Inside a robot's arm, a hollow shaft 45 mm thick is driven by a 20 mm wide belt with 8 mm HTD teeth that pulls up to 750 N, and this part joins the two, 400 times a year. Measured from the face of the shaft's last bearing, against which it rests, the shaft ends at 26 and has a key 5 wide and 18 long, while the belt's centre runs at 79. A second, inner shaft comes out through it with a 48 mm hub at its own speed, and a bearing between the two, 65 mm outside and 7 wide, sits at 82 to 89. The inner shaft has no other bearing at this end, and its own belt, at 105, pulls the opposite way with up to 750 N too. The ratio needs 32 teeth.

The belt runs 53 mm past the end of the shaft that it drives, so this pulley is really a sleeve with a rim on its end. The rim hangs from the short seat alone. The bearing between the shafts, which I seat in the rim's bore, doesn't hold the rim up: it holds up the inner shaft, and brings that shaft's load to this pulley.

The two belts pull against each other, so the worst case is one that pulls alone. The inner shaft's belt then puts about 760 N on the bearing, 72.5 mm from the middle of the 26 mm seat, which makes 55 N m. That presses the ends of the seat with about 12 N/mm² and bends the sleeve with under 5, both little for C45. With play in the seat the rim would tip, so the shaft's end is 0.012 mm over the 45 bore, a light press.

It is turned from C45. The hub is 64 outside. Its bore is 45 for the first 27 mm, then 54, which clears the inner shaft's hub by 3 all round. The bearing's seat is 65, and 4 mm of steel remain between it and the bottoms of the tooth grooves. A 4 mm long nose, 54 across, touches only the inner ring of the bearing that it rests on. One 88 mm flange guides the belt and the other side stays open for fitting it. Key and M5 set screw hold the hub.

The part in build123d (millimetres):

```python
"""A4 shaft pulley. The bearing's face, from which the brief measures, is at z = 130, and the belt lies further up z."""

import math
from typing import NamedTuple
from build123d import *

def polar(r, angle, centre=(0, 0)):
    return centre[0] + r * math.cos(math.radians(angle)), centre[1] + r * math.sin(math.radians(angle))


def ring_of(d, count, start=0, centre=(0, 0)):
    return [polar(d / 2, start + 360 * k / count, centre) for k in range(count)]


class Holes(NamedTuple):
    """Like holes along a plane's normal, from start to end. Threaded ones are tapped as far as tap."""
    plane: Plane
    spots: list
    d: float
    start: float
    end: float
    tap: float | None = None
    fine: float = 0
    reamed: bool = False

    @property
    def pitch(self):
        return self.fine or {3: 0.5, 4: 0.7, 5: 0.8, 6: 1, 8: 1.25, 10: 1.5, 12: 1.75, 16: 2}[self.d]


class Key(NamedTuple):
    width: float
    height: float
    length: float
    sunk: float


ACROSS = Plane.XY
UPRIGHT = Plane.ZX
grip = 0.012
small_key = Key(5, 5, 18, 3)
arm_rear = -250
plate_size = (468, 206, 20)
motor_face = plate_size[2] - arm_rear
b61810 = (50, 65, 7)
rear_bearing_x = -130
belt_pitch = 8
belt_width = 20
belt_land = 0.686
shaft_pulley_teeth = 32
belt_planes = (209, 235)
groove_d, groove_depth = 6, 3.4


def turned(outline, plane=ACROSS, mode=Mode.ADD):
    """Revolves corners (r, z), or (r, z, fillet), about the plane's normal."""
    with BuildSketch(Plane(plane.origin, plane.x_dir, -plane.y_dir)) as half:
        Polygon(*[p[:2] for p in outline], align=None)
        for r, z, radius in (p for p in outline if len(p) == 3):
            fillet(half.vertices().sort_by_distance((r, z))[0], radius)
    revolve(half.sketch, Axis(plane.origin, plane.z_dir), mode=mode)


def rod(d, start, end, spots=((0, 0),), plane=ACROSS, mode=Mode.ADD):
    with Locations(*[plane.location * Pos(x, y, (start + end) / 2) for x, y in spots]):
        Cylinder(d / 2, abs(end - start), mode=mode)


def bore(d, start, end, spots=((0, 0),), plane=ACROSS):
    rod(d, start, end, spots, plane, Mode.SUBTRACT)


def drill(*groups):
    cutters = []
    for h in groups:
        mouth, r = h.start + math.copysign(0.5, h.start - h.end), h.d / 2
        side = [(r, h.end)] if h.tap in (None, h.end) else [(r, h.tap), (r - h.pitch / 2, h.tap), (r - h.pitch / 2, h.end)]
        with BuildPart(mode=Mode.PRIVATE) as hole:
            turned([(0, mouth), (r, mouth), *side, (0, h.end)])
        cutters += [h.plane.location * Pos(*at) * hole.part for at in h.spots]
    add(cutters, mode=Mode.SUBTRACT)


def stepped(outer, inner=(), lead=0.5):
    """The outline of a turned piece from its steps (diameter, from, to), with a lead-in chamfer on each outside corner."""
    inner = inner or [(0, outer[0][1], outer[-1][2])]
    points = [Vector(d / 2, z) for d, *ends in outer for z in ends] + [Vector(d / 2, z) for d, *ends in inner for z in ends][::-1]
    outline = []
    for before, p, after in zip(points[-1:] + points, points, points[1:] + points[:1]):
        c = min(lead, 0.4 * (p - before).length, 0.4 * (after - p).length)
        broken = p.X > 0 and (p - before).cross(after - p).Z > 0
        outline += [p + (q - p).normalized() * c for q in (before, after)] if broken else [p]
    return [(round(p.X, 3), round(p.Y, 3)) for p in outline]


def keyway_top(d, key):
    return d / 2 + key.height - key.sunk + 0.3


def keyway(d, start, end, key):
    with Locations((keyway_top(d, key) / 2, 0, (start + end) / 2)):
        Box(keyway_top(d, key), key.width, abs(end - start), mode=Mode.SUBTRACT)


class Pulley(NamedTuple):
    """A toothed pulley about z; plane is the z of its belt's centre."""
    teeth: int
    plane: float
    bore: float
    key: Key
    set_screw: Holes
    outline: list


def pulley_d(teeth):
    return round(teeth * belt_pitch / math.pi - 2 * belt_land, 2)


def rim_of(teeth, plane):
    return pulley_d(teeth), plane - belt_width / 2 - 1, plane + belt_width / 2 + 1


def set_screw_tap(z, hub, shaft):
    return Holes(UPRIGHT, [(z, 0)], 5, hub / 2, shaft / 2 - 1, shaft / 2 - 1)


a4_rim, a5_rim = [rim_of(shaft_pulley_teeth, plane) for plane in belt_planes]
hub_bearing_z = 212
a4_shaft_pulley = Pulley(shaft_pulley_teeth, belt_planes[0], 45, small_key, set_screw_tap(144, 64, 45),
                         stepped([(54, -rear_bearing_x, 134), (64, 134, a4_rim[1] - 2), (88, a4_rim[1] - 2, a4_rim[1]), a4_rim],
                                 [(45, -rear_bearing_x, 157), (54, 157, hub_bearing_z - 4), (60, hub_bearing_z - 4, hub_bearing_z), (b61810[1] - grip, hub_bearing_z, a4_rim[2])]))


def groove_circle(teeth):
    return pulley_d(teeth) - 2 * groove_depth + groove_d


p = a4_shaft_pulley

with BuildPart() as piece:
    turned(p.outline)
    bore(groove_d, *rim_of(p.teeth, p.plane)[1:], ring_of(groove_circle(p.teeth), p.teeth))
    keyway(p.bore, 100, motor_face, p.key)
    drill(p.set_screw)

result = piece.part
```
